Please design the rear half of the head covering for a 1260 mm teaching humanoid. It hides the head's frame and cables, and comes off for service. We need 5 a year.

All positions are from the head's pitch axis, at mid-width.
- The front half ends in a flat upright plane 7.6 mm behind the axis. There it is about 161 mm wide outside, and its crown is about 100 mm above the axis. The two must look like one smooth helmet.
- Two frame cheeks end 40 mm behind the axis. Each has an M3 thread, 8 mm deep, facing back, 25.5 mm to either side and 24 mm above the axis.
- The head nods 20° up and down. The neck's leads stand still behind it: they rise from 49 mm behind and 113 mm below the axis to 33 mm behind and 41 mm below.

It carries only its own weight and knocks from handling, indoors.

Five domes a year do not pay for a mould, so this one is printed in PA12 powder, then sanded and painted to match the front. The wall is 2 mm.

The edge stands 8.4 mm behind the axis. That leaves an even 0.8 mm seam to the front half, which hides small differences between the prints.

The threads lie some 40 mm inside the skin. Two tubes, 10 mm outside, run from the wall to the cheeks. Each ends in a 2.5 mm floor with a 3.4 mm hole, and its 6.6 mm bore lets the screw head and driver pass. The screws thus sit deep, and the shell comes off from behind.

When the head looks up, the nape swings down toward the leads. The lower rim is therefore 63 mm below the axis at the sides, but rises at 30° toward the back, to about 32 mm below it at the nape.

The part in build123d (millimetres):

```python
"""Helmet back."""

import math
from bisect import bisect
from itertools import accumulate
from build123d import *

HEIGHT = 1260
HEAD_Z = 1158  # pitch axis
WALL = 2
SEAM = 0.4  # each shell stands back so far from a seam
HELMET = [(1082, -47, 47, -52, 46, 2.2), (1100, -61, 61, -68, 62, 2.2), (1125, -73, 73, -80, 76, 2.2), (1155, -79, 79, -86, 83, 2.2),
          (1185, -81, 81, -86, 83, 2.2), (1210, -75, 75, -80, 74, 2.2), (1232, -60, 60, -66, 57, 2.1), (1248, -40, 40, -47, 35, 2),
          (1257, -20, 20, -27, 13, 2), (HEIGHT, -3, 3, -10, -4, 2)]
HELMET_LOW, HELMET_SEAM = 1095, 8
NAPE = [(0, HELMET_LOW, 0), (22, HELMET_LOW, 30), (100, 1140, 0), (100, 1270, 0), (0, 1270, 0)]  # the rim rises, to pass the neck's leads when the head looks up
CLEAR = {2: 2.4, 2.5: 2.9, 3: 3.4, 4: 4.5, 6: 6.6}  # clearance holes
HEAD_ROOM = {2: 4.4, 3: 6.2}  # holes that a cap head and its driver pass
POST = 10  # posts and wells of the shells
PLATE = 5
SERVO = 36
HORN_HIGH = 5
YOKE = SERVO / 2 + HORN_HIGH  # facing sides of the neck's yokes
CHEEK_BACK = 40
SKULL_SCREW = 24
UP = (Align.CENTER, Align.CENTER, Align.MIN)
FRONT = Plane.XZ  # sketches in x and z
SIDE = Plane.YZ  # sketches in y and z
FAR = 250  # through everything


def outline(corners, grow=0):
    """A face from corners (u, v, radius), made larger all round by grow. A radius that has no room is taken as large as fits."""
    if sum(a[0] * b[1] - a[1] * b[0] for a, b in zip(corners, corners[1:] + corners[:1])) < 0:
        corners = corners[::-1]
    count, points = len(corners), [Vector(c[:2]) for c in corners]
    ways = [(points[(k + 1) % count] - points[k]).normalized() for k in range(count)]
    turns = [math.atan2(ways[k - 1].cross(ways[k]).Z, ways[k - 1].dot(ways[k])) for k in range(count)]
    legs = [c[2] * abs(math.tan(t / 2)) for c, t in zip(corners, turns)]
    room = [min(1, (points[(k + 1) % count] - points[k]).length / (legs[k] + legs[(k + 1) % count] + 1e-9)) for k in range(count)]
    ends = []
    for k, (point, turn) in enumerate(zip(points, turns)):
        before, after, lean = ways[k - 1], ways[k], math.tan(turn / 2)
        point += (Vector(before.Y, -before.X) + before * lean) * grow
        leg = max(legs[k] * min(room[k - 1], room[k]) + grow * lean, 0) if legs[k] else 0
        ends.append((point - before * leg, before, point + after * leg))
    edges = []
    for (start, way, end), (following, _, _) in zip(ends, ends[1:] + ends[:1]):
        if (end - start).length > 1e-5:
            edges.append(Edge.make_tangent_arc(start, way, end))
        if (following - end).length > 1e-5:
            edges.append(Edge.make_line(end, following))
    return Face(Wire(edges))


def section(z, x0, x1, y0, y1, n, tilt=(0, 0)):
    """One closed curve at height z: a superellipse through 24 evenly spaced points. tilt: its rise for each millimetre of x and of y."""
    power = lambda c: math.copysign(abs(c) ** (2 / n), c)
    turns = [math.pi * (1 + k / 360) for k in range(721)]
    fine = [Vector((x0 + x1 + (x1 - x0) * power(math.cos(t))) / 2, (y0 + y1 + (y1 - y0) * power(math.sin(t))) / 2, z) for t in turns]
    run = [0, *accumulate((b - a).length for a, b in zip(fine, fine[1:]))]
    spots = [(bisect(run, s := run[-1] * k / 24) - 1, s) for k in range(24)]
    points = [fine[i] + (fine[i + 1] - fine[i]) * ((s - run[i]) / (run[i + 1] - run[i])) for i, s in spots]
    points = [point + Vector(0, 0, Vector(tilt).dot(point - Vector(x0 + x1, y0 + y1) / 2)) for point in points]
    return Wire([Edge.make_spline(points, periodic=True, parameters=list(range(25)))])


def even(rows, count=14):
    """Rows at even steps, on curves that pass through the given ones without overshoot; each with the rate at which it changes."""
    steps = [math.hypot(b[0] - a[0], max(abs(v - u) for u, v in zip(a[1:5], b[1:5]))) for a, b in zip(rows, rows[1:])]
    rates = [[(v - u) / h for u, v in zip(a, b)] for a, b, h in zip(rows, rows[1:], steps)]
    slopes = [rates[0], *([2 * p * q / (p + q) if p * q > 0 else 0 for p, q in zip(a, b)] for a, b in zip(rates, rates[1:])), rates[-1]]
    out = []
    for i in range(count):
        s, k = i * sum(steps) / (count - 1), 0
        while k < len(steps) - 1 and s > steps[k]:
            s, k = s - steps[k], k + 1
        t, h, ends = s / steps[k], steps[k], list(zip(rows[k], rows[k + 1], slopes[k], slopes[k + 1]))
        row = [(1 + 2 * t) * (1 - t) ** 2 * a + t * (1 - t) ** 2 * h * p + t * t * (3 - 2 * t) * b + t * t * (t - 1) * h * q for a, b, p, q in ends]
        rate = [6 * t * (1 - t) * (b - a) / h + (1 - t) * (1 - 3 * t) * p + t * (3 * t - 2) * q for a, b, p, q in ends]
        out.append((row, rate))
    return out


def skin(rows, inset=0, dome=False):
    """The smooth body through the rows. With inset: the room inside it, which runs past the ends unless the top is a dome."""
    wires, laid = [], even(rows)
    for k, (row, rate) in enumerate(laid):
        spread = (rate[2] - rate[1] + rate[4] - rate[3]) / 4
        length = math.hypot(rate[0], spread)
        if dome:
            z, sides = row[0] + inset * spread / length, [inset * rate[0] / length] * 4
        else:
            z, sides = row[0], [inset * math.hypot(1, r / rate[0]) for r in rate[1:5]]
        z += inset / 4 * ((k == len(laid) - 1 and not dome) - (k == 0))
        wires.append(section(z, *(v + way * d for v, way, d in zip(row[1:5], (1, -1, 1, -1), sides)), row[5]))
    return Solid.make_loft(wires)


def largest(shape):
    """The shell itself, without what a trim has cut loose."""
    return max(shape.solids(), key=lambda solid: solid.volume)


def drill(d, depth, points, way=(0, 0, -1), lead=0):
    """Holes from the points along the way, with a lead-in if one is given."""
    with Locations(*[Plane(point, z_dir=Vector(way)).location for point in points]):
        Cylinder(d / 2, depth, align=UP, mode=Mode.SUBTRACT)
        if lead:
            Cone(d / 2 + lead, d / 2, lead, align=UP, mode=Mode.SUBTRACT)


CHEEK_X = YOKE + PLATE / 2


def trim(plane, corners, mode=Mode.INTERSECT, start=-FAR, end=FAR):
    """Keeps what lies inside the outline, seen square to the plane, or takes it away."""
    extrude(plane.offset(start).location * outline(corners), amount=end - start, dir=plane.z_dir, mode=mode)


def inside(rows, shapes, dome=False):
    """Adds ribs or posts that end in the middle of the shell's wall."""
    core = skin(rows, WALL / 2, dome)
    add([largest(shape & core) for shape in shapes])


def rods(points, way, long=FAR):
    return [Solid.make_cylinder(POST / 2, long, Plane(point, z_dir=way)) for point in points]


WELL_FLOOR = 2.5


def wells(rows, points, way, dome=False):
    """Tubes from the wall down to the frame, with a screw at the bottom of each."""
    inside(rows, rods(points, way), dome)
    well_holes(points, way)


def well_holes(points, way):
    drill(CLEAR[3], WELL_FLOOR, points, way)
    drill(HEAD_ROOM[3] + 0.4, 80, [Vector(point) + Vector(way) * WELL_FLOOR for point in points], way)


SKULL_WELLS = [(side * CHEEK_X, CHEEK_BACK, HEAD_Z + SKULL_SCREW) for side in (-1, 1)]

with BuildPart() as shell:
    add(skin(HELMET, 0, True))
    add(skin(HELMET, WALL, True), mode=Mode.SUBTRACT)
    trim(SIDE, NAPE)
    split(bisect_by=FRONT.offset(-HELMET_SEAM - SEAM), keep=Keep.BOTTOM)
    wells(HELMET, SKULL_WELLS, (0, 1, 0), True)

result = shell.part
```
